- The left thigh of a 21 N walking robot: it links the hip block to the knee and carries the knee servo.
- Datum: knee axis on the leg's centreline; x outward, y back, z up.
- Hip axis at z = 60.5. On the inside a 22 mm horn with an 8.6 mm hub bears at x = −14.65, with four M2 screws at 45° on a 16 mm circle; its 5.8 mm shaft is in place when the thigh slides on. On the outside is a 5.55 mm bush, its seat's inner face at x = 31.4.
- Knee servo: case 39 × 20 × 35 mm, tail forward, mounting face at x = −13.45, shaft 5.4 mm long in a 12 mm boss. It has M2 threads at y = 6.5 and −23.5, z = ±6.5. An M3 clinch nut sits opposite.
- A brace above the servo has M2 threads at y = −18.5 and −8, z = 16, on both sides.
- Shin plates swing outside x = −16.65 and 33.55. A brace joins them, with the leg straight 15.5 mm under the knee axis from y = −15 to 9; it swings back and up with them as the knee bends to 120°.
- The knee's three-wire lead leaves outward near y = 3, z = 16.5.
- Stall torque 1.3 N·m at either joint.
- 200 a year.

Hip and knee both need support on two sides, so the thigh is a one-piece fork with a floor under the knee servo. It is laser cut and folded from 1.2 mm 5052 aluminium.

The cheeks stand 44.85 mm apart. The 35 mm servo can therefore draw back far enough for its 5.4 mm shaft, and its boss hole stays closed. At the hip there is no such room, so a 6.2 mm slot opens upward from the horn's hub hole.

The servo is held by two case screws and two tail screws. The floor is 0.4 mm clear of it, so boss and screws alone place it.

The cheeks crank back from the servo to the hip and narrow to 17 mm. Stall torque there gives 1,300 / (1.2 × 17² / 6) = 22 MPa. A notch in the rear edge clears the shin's brace when the knee is fully bent, and lets the knee's lead through the outer cheek, with a 3 mm hole beside it for a tie.

CAD program (CadQuery, mm):

```python
"""Left thigh. A cranked fork: the knee servo lies over its floor, and its cheeks reach up to the hip."""

import math
import cadquery as cq

T = 1.2
BEND_R = 1.2
B = BEND_R + T  # from a fold's outer corner to where the wall is flat
FOLD_HOLE, FOLD_PITCH = 1.6, 8  # the row of holes that marks each fold
TAP, CLEAR = 2, 2.2  # M2 frame screws, at 0.1 N m and with thread lock
COLLAR_D, COLLAR_H = TAP + T, 0.8  # each tapped hole is drawn out to one diameter of thread
CLINCH_HOLE = 4.2  # seat of an M3 self-clinching nut
FOLD_PLAY = 0.25  # between a servo and each of two folded walls
CASE_PLAY = 0.4  # between a servo and the floor, bridge or servo that lies along it: its boss and screws alone place it
SERVO_L = 39
SERVO_W = 20
HALF = SERVO_W / 2  # also from the output to the near end
TAIL = SERVO_L - HALF
BOSS_HOLE = 12.2
SLOT_W = 6.2  # lets the spline into a one-piece fork
POST_IN = 3.5
MOUNTS = [(POST_IN - HALF, k * (HALF - POST_IN)) for k in (-1, 1)]  # the servo's two upper case screws, beside its output: exchanged for longer ones, they clamp the thigh and the gear cover to the servo's middle shell
INSERT_X = 23.5
TAIL_MOUNTS = [(INSERT_X, y) for _, y in MOUNTS]
HORN_GAP = 2  # between the servo's plate and the cheek: the cheek's collars pass 0.6 over the case screws' heads
CHEEK_AT = T + HORN_GAP
HORN_PCD = 16
HUB_HOLE = 9
HORN_SCREWS = [(i * HORN_PCD / 2 / math.sqrt(2), j * HORN_PCD / 2 / math.sqrt(2)) for i in (-1, 1) for j in (-1, 1)]
CHEEK_R = 11.5
PIVOT_HOLE = 5.5
FLANGE_T = 0.5
FLOAT = 0.45  # each way along the pivot, for the scatter of both brackets' folds and of the horn's seat
PIVOT_GAP = FLANGE_T + FLOAT
THIGH = 60.5
NEAR, FAR = -HALF - FOLD_PLAY, TAIL + FOLD_PLAY
NEAR_HORN = NEAR - CHEEK_AT
FAR_PIVOT = FAR + T + PIVOT_GAP
BESIDE = HALF + CASE_PLAY  # from a servo's output to a wall along its flank
KNEE_SCREWS = [(-18.5, 16), (-8, 16)]
KNEE_PASS, KNEE_PASS_D, KNEE_TIE = (3, 16.5), 6, (-3, 16.5)  # the knee's lead crosses the thigh's outer cheek in the bottom of its notch, and is tied there


def cheek(x, *corners):
    """A wall that rises outward from x, with corners (y, z), or (y, z, radius)."""
    wall = cq.Workplane("YZ", origin=(x, 0, 0)).polyline([c[:2] for c in corners]).close().extrude(T)
    for y, z, *radius in corners:
        if radius:
            wall = wall.edges(cq.selectors.NearestToPointSelector((x + T / 2, y, z))).fillet(radius[0])
    return wall


bottom, first, last = -BESIDE + BEND_R, -28, -3
below = [(-5, 35, 3), (-TAIL, 11, 2), (-TAIL, bottom), (9, bottom, 2), (11, -5, 2), (11, 9.5, 2), (3, 18, 2), (12, 27, 3)]

# The floor and its two folds
near_bend, far_bend = NEAR_HORN + BEND_R, FAR_PIVOT - BEND_R
outer, inner = B / math.sqrt(2), BEND_R / math.sqrt(2)
floor = (
    cq.Workplane("XZ", origin=(0, last, 0))
    .moveTo(near_bend - B, bottom)
    .threePointArc((near_bend - outer, bottom - outer), (near_bend, bottom - B))
    .lineTo(far_bend, bottom - B)
    .threePointArc((far_bend + outer, bottom - outer), (far_bend + B, bottom))
    .lineTo(far_bend + BEND_R, bottom)
    .threePointArc((far_bend + inner, bottom - inner), (far_bend, bottom - BEND_R))
    .lineTo(near_bend, bottom - BEND_R)
    .threePointArc((near_bend - inner, bottom - inner), (near_bend - BEND_R, bottom))
    .close()
    .extrude(last - first)
)
for x, way in ((near_bend, -1), (far_bend, 1)):
    for k in (-1, 0, 1):
        spot = cq.Vector(x, (first + last) / 2 + k * FOLD_PITCH, bottom)
        floor = floor.cut(
            cq.Solid.makeCone(FOLD_HOLE / 2 - 0.35, FOLD_HOLE / 2 + 0.35, B + 0.6, spot, cq.Vector(way, 0, -1))
        )  # folding flares each hole

# The horn's cheek, which also seats the knee servo
horn_screws = [(y, THIGH + z) for y, z in HORN_SCREWS]
servo_screws = [(-y, -z) for y, z in MOUNTS + TAIL_MOUNTS]
horn_cheek = (
    cheek(
        NEAR_HORN - T,
        *below,
        (12, THIGH + 4, 3),
        (8, THIGH + 8.2, 2),
        (-8, THIGH + 8.2, 2),
        (-CHEEK_R, THIGH + 4, 3),
        (-CHEEK_R, THIGH - 5, 3),
        (-5, THIGH - 13, 3),
    )
    .pushPoints(horn_screws).circle(COLLAR_D / 2).extrude(T + COLLAR_H)
    .pushPoints(horn_screws).circle(TAP / 2).cutBlind(T + COLLAR_H)
    .pushPoints([(0, THIGH)]).circle(HUB_HOLE / 2).cutBlind(T)
    .pushPoints([(0, THIGH + (CHEEK_R + 2) / 2)]).rect(SLOT_W, CHEEK_R + 2).cutBlind(T)
    .pushPoints([(0, 0)]).circle(BOSS_HOLE / 2).cutBlind(T)
    .pushPoints(servo_screws + KNEE_SCREWS).circle(CLEAR / 2).cutBlind(T)
)

# The pivot's cheek
pivot_cheek = (
    cheek(FAR_PIVOT, *below, (12, THIGH - 5, 3), (3, THIGH + 4.3, 3), (-5, THIGH + 4.3, 4))
    .pushPoints([(0, THIGH)]).circle(PIVOT_HOLE / 2).cutBlind(T)
    .pushPoints([(0, 0)]).circle(CLINCH_HOLE / 2).cutBlind(T)
    .pushPoints(KNEE_SCREWS).circle(CLEAR / 2).cutBlind(T)
    .pushPoints([KNEE_PASS]).circle(KNEE_PASS_D / 2).cutBlind(T)
    .pushPoints([KNEE_TIE]).circle(3 / 2).cutBlind(T)
)

result = floor.union(horn_cheek).union(pivot_cheek)
```
